This cover closes the inboard side of a robot's hub motor, turns with the wheel and carries one of its two bearings; 400 a year, on floors that are mopped wet. Measured inboard from the tyre's middle, the hub's mouth is at 23 mm, with a 100 mm bore and six M3 threads on a 106 mm circle; a 6003 bearing (17 × 35 × 10) sits from 22 to 32 mm, and an encoder ring, 72 × 60 × 2, must face outboard at 20 mm. A fixed brake, 76 mm across, begins at 28 mm, with a 50 mm mouth and a floor at 35 mm; the cover drives its disc, which has a hexagonal hole 41.2 mm across flats, lies between 29.6 and 32.1 mm, and passes 2.5 N m, while the tyre carries up to 170 N.

Bearing seat and hub bore must share one axis, so the cover is turned from 6061-T6 with spigot, seal groove and seat cut in one chucking. The spigot is 99.95 mm for the 100 mm bore.

The bearing takes about half the tyre's 170 N, but its outer ring turns under that load and would creep in a loose seat. The seat is therefore an N7 press fit, drawn at 34.98 mm, with a 2 mm lip behind it.

The boss round the bearing also drives the brake. A hexagon 41 mm across flats is milled on it, which gives the disc 0.2 mm of play to float and leaves 3 mm of metal over the bearing. The flange ends at 27 mm, 1 mm clear of the brake.

A recess 90 mm across takes the encoder ring on a 5 mm web. An O-ring of 1.5 mm in a groove 1.2 mm deep keeps water out of the joint.

The part in FreeCAD (millimetres):

```python
"""Hub cover. z = 0 is the middle of the tyre and z runs outboard, so the cover lies at negative z."""

import math
import FreeCAD as App
import Part
from FreeCAD import Vector

CLEAR = {3: 3.4, 4: 4.5, 5: 5.5, 6: 6.6}  # clearance holes by thread


def polar(r, degrees):
    return r * math.cos(math.radians(degrees)), r * math.sin(math.radians(degrees))


def circle_of(r, count, start=0):
    return [polar(r, start + 360 * k / count) for k in range(count)]


HUB_BORE_R = 50
FLANGE_R = 59
HUB_MOUTH = -23
COVER_BOSS_R = 23
COVER_SPIGOT, COVER_FLOOR, COVER_FACE, COVER_END = -18, -22, -27, -34
COVER_RECESS_R = 45
COVER_LIP_R = 14
SPIGOT_PLAY, BEARING_FIT = 0.05, 0.02  # the outer rings turn under the load, so their seats are N7
GROOVE_R, GROOVE_W, GROOVE_Z = 48.8, 2, -20.6  # for an O-ring 97 x 1.5
COVER_SCREW_R = 53
COVER_SCREW_COUNT = 6
COVER_SCREWS = circle_of(COVER_SCREW_R, COVER_SCREW_COUNT)
BIG_BEARING = (17, 35, 10, 22.8)
BRAKE_R = 38
BRAKE_FACE = COVER_FACE - 1
DISC_FLATS = 41


def half_section(*points):
    """A profile (radius, z) to revolve about z."""
    corners = [Vector(0, r, z) for r, z in points]
    return Part.Face(Part.makePolygon(corners + corners[:1]))


def annulus(outer_r, inner_r, height, z):
    base = Vector(0, 0, z)
    return Part.makeCylinder(outer_r, height, base).cut(Part.makeCylinder(inner_r, height, base))


COVER_SEAT_R, COVER_SEAT_END, SPIGOT_R = (BIG_BEARING[1] - BEARING_FIT) / 2, COVER_FLOOR - BIG_BEARING[2], HUB_BORE_R - SPIGOT_PLAY / 2
COVER_RIM = [(SPIGOT_R - 0.5, COVER_SPIGOT), (SPIGOT_R, COVER_SPIGOT - 0.5), (SPIGOT_R, HUB_MOUTH), (FLANGE_R, HUB_MOUTH)]
COVER_OUTER_FACE = [(COVER_BOSS_R - 0.5, COVER_END), (COVER_BOSS_R, COVER_END + 0.5), (COVER_BOSS_R, COVER_FACE), (FLANGE_R, COVER_FACE)]
COVER_BORE = [(COVER_RECESS_R, COVER_SPIGOT), (COVER_RECESS_R, COVER_FLOOR), (COVER_SEAT_R + 0.5, COVER_FLOOR), (COVER_SEAT_R, COVER_FLOOR - 0.5),
              (COVER_SEAT_R, COVER_SEAT_END), (COVER_LIP_R, COVER_SEAT_END)]

profile = half_section((COVER_LIP_R, COVER_END), *COVER_OUTER_FACE, *COVER_RIM[::-1], *COVER_BORE)
cover = profile.revolve(Vector(0, 0, 0), Vector(0, 0, 1), 360)
cover = cover.cut(annulus(HUB_BORE_R, GROOVE_R, GROOVE_W, GROOVE_Z - GROOVE_W / 2))
for x, y in COVER_SCREWS:
    cover = cover.cut(Part.makeCylinder(CLEAR[3] / 2, -COVER_END, Vector(x, y, COVER_END)))

# the hexagon that drives the brake's disc
corners = [Vector(x, y, COVER_END) for x, y in circle_of(DISC_FLATS / 2 / math.cos(math.radians(30)), 6)]
hexagon = Part.Face(Part.makePolygon(corners + corners[:1])).extrude(Vector(0, 0, BRAKE_FACE - COVER_END))
around = Part.makeCylinder(BRAKE_R, BRAKE_FACE - COVER_END, Vector(0, 0, COVER_END)).cut(hexagon)
cover = cover.cut(around)

result = cover.removeSplitter()
Part.show(result)
```
